- Planet gear in the fast first stage of a mower's wheel drive; three share the load.
- It meshes with a steel sun of 12 teeth (shift +0.3) and a steel ring of 72, cut for planets with a shift of -0.3. Module 0.6, 20 degrees.
- Its axis is 12.6 mm from the sun's, on a fixed steel pin of 3 mm, which stands 6.9 mm out of the carrier.
- Axial room: 8.6 mm between motor flange and carrier.
- Worst tooth load 29 N, at 12 N m on the wheel. It turns at about 480 rpm on its pin.
- Greased and sealed in. This is the fastest mesh in the drive, and the whole mower must stay under 65 dB(A).
- 180,000 a year.

Noise and number point to moulded nylon. PA6 runs quietly against steel, and the load allows it: 29 N on 8 mm of face at module 0.6 is 6 MPa before the form factor. The pin doesn't reach through the gear: when that lies against the motor flange, 0.6 mm off the carrier, 6.3 mm of the pin are in the bore. Its end has a chamfer of 0.4 mm, so 5.9 mm bear. They see 2 x 29 / (3 x 5.9) = 3.3 MPa.

The tooth count follows from the neighbours, (72 - 12) / 2 = 30. The width of 8 mm leaves 0.6 mm of axial play.

A solid gear would sink and pull its teeth out of round as it cools. So both faces are cored 2.8 mm deep between 7 and 11.6 mm diameter. What stays is a web of 2.4 mm, a rim of about 2.3 under the teeth and a hub wall of 1.9, all close to one thickness.

The bore is 3.15 mm, so the gear turns freely on its pin and has room to swell.

The model, in CadQuery:

```python
"""First planet."""

import math
import cadquery as cq

MODULE, SHIFT, BACKLASH = 0.6, 0.3, 0.06
RING_TEETH = 72
FIRST_SUN = 12
FIRST_PLANET = (RING_TEETH - FIRST_SUN) // 2
FIRST_WIDE = 8


def polar(radius, angle):
    return radius * math.cos(math.radians(angle)), radius * math.sin(math.radians(angle))


def toothed(module, teeth, shift=0.0, addendum=1.0, dedendum=1.25, thinner=BACKLASH):
    """The outline of involute teeth of 20 degrees, the first of them on x."""
    pitch, angle = module * teeth / 2, math.radians(20)
    base, tip, root = pitch * math.cos(angle), pitch + module * (addendum + shift), pitch - module * (dedendum - shift)
    involute = lambda a: math.tan(a) - a
    half = lambda r: math.degrees((module * (math.pi / 2 + 2 * shift * math.tan(angle)) - thinner) / (2 * pitch) + involute(angle) - involute(math.acos(min(base / r, 1))))
    start = max(base, root)
    radii = (start, (start + tip) / 2, tip)
    outline = cq.Workplane("XY").moveTo(*polar(root, -half(root)))
    for a in (k * 360 / teeth for k in range(teeth)):
        rising, falling = [polar(r, a - half(r)) for r in radii], [polar(r, a + half(r)) for r in radii[::-1]]
        heel, following = polar(root, a + half(root)), polar(root, a + 360 / teeth - half(root))
        if root < base:
            outline = outline.lineTo(*rising[0])
        outline = outline.threePointArc(*rising[1:]).lineTo(*falling[0]).threePointArc(*falling[1:])
        if root < base:
            outline = outline.lineTo(*heel)
        outline = outline.lineTo(*following)
    return outline.close()


def make_planet(teeth, width, bore_d):
    return toothed(MODULE, teeth, -SHIFT).moveTo(0, 0).circle(bore_d / 2).extrude(width)


planet = make_planet(FIRST_PLANET, FIRST_WIDE, 3.15)
for face, way in ((0, 1), (FIRST_WIDE, -1)):  # cored to a web
    planet = planet.cut(cq.Workplane("XY", origin=(0, 0, face)).circle(11.6 / 2).circle(7 / 2).extrude(way * 2.8))

result = planet
```
